This part closes the top of a forklift mast's middle stage and takes the push of its two lift cylinders.

Datum: midway between the two rails, on their centre line; x forward, y sideways. The rails are channels, 120 deep in x and 45 wide, with their backs at y = 348 and -348 and their open sides facing inward. The piston rods, 35 mm thick with an M16 thread in the end, push up at x = 0, y = 429 and -429, with up to 24.6 kN each.

The next stage slides up between the rails. Its top tie passes at x = -47, and screw heads on it reach back to x = -57 out to 250 each side. An arm passes outside at y = 500.

Two chain guards hang below, each on two M8 screws at x = -87, 35 either side of y = 322 and -322.

300 a year, indoors.

The rods push 81 mm outside the rails' backs, so this piece is a bending member. It is flame-cut from 40 mm S355 and welded to both rails, with their tops flush.

An ear outside each rail, 150 long in x, takes the rod. There 24.6 kN x 81 mm = 2.0 kNm gives about 53 MPa. The web that joins the ears must run behind the rails. It is 54 deep near them and 44 between, where it steps back to x = -70 and clears the passing screw heads by 13. If the rails took none of the moment, the web would see 2.0 kNm / 11,700 mm3 = 170 MPa, half the yield.

Holes of 17.5 take M16 screws down into the rods, and 9 mm holes take the guards' screws. An 8 mm relief at each inner corner lets the plate seat against the rail.

The model, in build123d:

```python
"""Crown. Joins the middle rails and takes the push of the lift rods.
Drawn with the rails' centre line at x = 882, so the brief's x is 882 less; the underside is z = 0."""

from build123d import *

RAIL_D = 120
MIDDLE_X = 882
MIDDLE_Y = 348
CROWN_T, CROWN_X = 40, 768
RAM_Y = 429
SHEAVE_Y = 322
SHEAVE_W = 26
SHEAVE_COLLAR = 14
MAIN_GUARD_SCREWS = (-35, 35)
CHAIN_OFF = SHEAVE_COLLAR + SHEAVE_W / 2    # from the rails' rear faces back to the plane of the chains and their guards
SHEAVE_FACE = MIDDLE_X - RAIL_D / 2
CHAIN_X = SHEAVE_FACE - CHAIN_OFF
SIDES = (-1, 1)                             # right, left
CUT = Mode.SUBTRACT
CLEAR = {3: 3.4, 4: 4.5, 5: 5.5, 6: 6.6, 8: 9, 10: 11, 12: 13.5, 16: 17.5}


def both_sides(half, axis=1):
    """Completes half an outline by its mirror image; axis is the coordinate that changes sign."""
    return [*half, *[tuple(-v if k == axis else v for k, v in enumerate(p)) for p in reversed(half) if p[axis]]]


def outline(points, broken=fillet):
    """A sketch through corner points; a third number rounds that corner."""
    flat = [p[:2] for p in points]
    turning = sum(a[0] * b[1] - a[1] * b[0] for a, b in zip(flat, flat[1:] + flat[:1]))
    with BuildSketch() as sketch:
        Polygon(*(flat if turning > 0 else flat[::-1]), align=None)
        for size in sorted({p[2] for p in points if len(p) > 2}):
            broken([sketch.vertices().sort_by_distance(p[:2])[0] for p in points if p[2:] == (size,)], size)
    return sketch.sketch


def rounds(points, d, z0, z1, mode=Mode.ADD, on=Location()):
    add([on * Pos(x, y, z0) * Solid.make_cylinder(d / 2, z1 - z0) for x, y in points], mode=mode)


def holes(points, d, z0=-1, z1=201, on=Location()):
    rounds(points, d, z0, z1, CUT, on)


with BuildPart() as part:
    extrude(outline(both_sides([(CROWN_X, RAM_Y + 33, 25), (MIDDLE_X + 36, RAM_Y + 33, 30), (MIDDLE_X + 36, MIDDLE_Y), (SHEAVE_FACE, MIDDLE_Y), (SHEAVE_FACE, 290), (SHEAVE_FACE - 10, 250, 30)])), amount=CROWN_T)
    for s in SIDES:
        holes([(MIDDLE_X, s * RAM_Y)], CLEAR[16])
        holes([(SHEAVE_FACE, s * MIDDLE_Y)], 8)  # relief for the rail's corner
        holes([(CHAIN_X, s * SHEAVE_Y + y) for y in MAIN_GUARD_SCREWS], CLEAR[8])

result = part.part
```
